- Hinge pin between a cleaning robot's chassis and its brush head. Each robot has a pair, so 600 a year.
- Passes through two lugs with 12 mm holes, the first 12 and the second 15 mm thick, 0.5 mm apart.
- Measured from the outer face of the first lug, the second ends at 27.5 mm. A washer 2.5 mm thick follows, then a bought ring clip whose 2.2 mm leg goes across the pin.
- The head swings through some 124 degrees, slowly. The pin may turn in both lugs.
- Worst load: 630 N across one pin, when the brush catches and both tracks push at their motors' peak.
- Crews pull it by hand, without tools, in wet and grit.

Grit and bare hands decide the fit: I turn the shank to 11.8 mm, so it has 0.2 mm of play in the lugs and still slides when dirty. Strength is no issue. 630 N on 109 mm² is under 6 MPa in shear.

Plain 304 needs no coating that the lugs could rub off. A 19 mm head, 4 mm thick, stops the pin on one side and gives fingers something to pull.

The washer ends at 30 mm. The clip's 2.5 mm cross hole is centred at 31.6, which leaves about 0.5 mm of end play, so the clip goes in without squeezing the lugs. The shank runs on to 38 mm, with 5 mm of metal beyond the hole and a 1 mm chamfer to find the second lug.

CAD program (FreeCAD, mm):

```python
"""Head pin."""

import FreeCAD as App
import Part
from FreeCAD import Vector

PIN_D = 12
PIN_PLAY = 0.2
ARM_T = 15
LUG_T = 12
LUG_GAP = 0.5
PIN_GRIP, PIN_L, PIN_HEAD_D, PIN_HEAD_T, PIN_HOLE_D, PIN_WASHER_T = ARM_T + LUG_T + LUG_GAP, 38, 19, 4, 2.5, 2.5
PIN_HOLE = PIN_GRIP + PIN_WASHER_T + 1.6


def half_section(profile):
    """Points (diameter, z) as a face to revolve about z."""
    points = [Vector(d / 2, 0, z) for d, z in profile]
    return Part.Face(Part.makePolygon(points + points[:1]))


PIN_PROFILE = [(PIN_D - 2, PIN_L), (PIN_D - PIN_PLAY, PIN_L - 1), (PIN_D - PIN_PLAY, 0), (PIN_HEAD_D, 0), (PIN_HEAD_D, 0.6 - PIN_HEAD_T), (PIN_HEAD_D - 1.2, -PIN_HEAD_T)]

pin = half_section([(0, PIN_L), *PIN_PROFILE, (0, -PIN_HEAD_T)]).revolve(Vector(0, 0, 0), Vector(0, 0, 1), 360)
hole = Part.makeCylinder(PIN_HOLE_D / 2, 2 * PIN_D, Vector(-PIN_D, 0, PIN_HOLE), Vector(1, 0, 0))

result = pin.cut(hole)
Part.show(result)
```
